A keyed pinion sits on the 22 mm shaft of the motor that swings a robot's waist. Please design what keeps it from walking off the end. The shaft has an M6 thread in its end, 14 mm deep; the screw is an M6 × 16 socket head. The pinion's end face stands 0.5 mm beyond the shaft's end. Its keyway is open at that face and reaches 13.8 mm from the axis; the key is loose in it. The pinion's tooth roots lie at 43 mm diameter, and the part must stay inside them, clear of the mating gear. Expect about 10 kN from the tightened screw, grease all round, and 3,000 rpm with frequent reversals. We build 400 robots a year, one of these in each.

The screw's head is only 10 mm across and the bore is 22, so a disc must bridge the gap and press on the pinion, not on the shaft. The pinion's 0.5 mm of standout ensures that.

The outside is 30 mm: at 15 mm radius it covers the keyway's 13.8 mm, so the key can't creep out, and it stays well inside the tooth roots at 43 mm. The hole is 6.6 mm, plain clearance for M6.

The disc is loaded like a plate, at its middle and rim, so it is 6 mm thick and of C45 steel. 10 kN × 8.6 mm / 2π over (15 − 3.3) × 6² / 6 mm³ gives 195 MPa in bending, and normalised C45 bar yields at about 305 MPa. At 4 mm thick the stress would be 440 MPa, and the disc would dish under the tightened screw. The screw's torque is limited to about 10 N m, which gives the 10 kN. With 6.5 mm under the head, the 16 mm screw enters 9.5 mm of the 14 mm thread.

It is turned from bar and parted off, with 0.5 mm chamfers on its edges, then blackened.

The model, in CadQuery:

```python
"""End washer."""

import cadquery as cq

CLEARANCE = {3: 3.4, 4: 4.5, 5: 5.5, 6: 6.6, 8: 9, 10: 11, 12: 13.5}

END_WASHER_T = 6  # at 4 it would dish under the screw's 10 kN
EDGE = 0.5

washer = (
    cq.Workplane("XY")
    .circle(30 / 2)
    .circle(CLEARANCE[6] / 2)
    .extrude(END_WASHER_T)
    .edges("%CIRCLE")
    .chamfer(EDGE)
)

result = washer
```
